One central screw keeps each wheel of a sewer crawler on its axle. This piece goes between the screw's head and the wheel.
1. The screw is an M8 cap screw with a 13 mm head, tightened to about 10 kN.
2. The wheel's face is flat aluminium, 4 mm thick, with a 9 mm hole for the screw.
3. Four screw heads, 10 mm across, stand round it on a 56 mm circle.
4. The soft wheel face must not be crushed, although the wheel comes off often.
5. It lies open to sewage and grit, and hands reach over it.
6. 240 a year.

Directly under the head, 10 kN would bear on a ring from 9 to 13 mm: 69 mm², or 145 MPa on aluminium, again at every wheel change. A 3 mm thick steel disc spreads the load. Taking 45 degrees through its thickness, it reaches 19 mm across, 220 mm², and the pressure falls to 45 MPa.

The disc is 36 mm across, inside the 46 mm that the surrounding screw heads leave free. Its hole is 8.5 mm, close on the screw.

I turn it from stainless 303 bar and part it off. It needs no coating that the screw head would scrape away. The outer edge has a 1 mm chamfer on the open side, for the hands; the side toward the wheel stays flat to the rim.

The part in CadQuery (millimetres):

```python
"""Hub cap."""

import cadquery as cq

# z = 0 lies on the wheel's face, and z points outward along the axle
result = (
    cq.Workplane("XY")
    .circle(36 / 2)
    .extrude(3)
    .faces(">Z")
    .edges()
    .chamfer(1)
    .faces("<Z")
    .workplane(origin=(0, 0, 0))
    .hole(8.5)
)
```
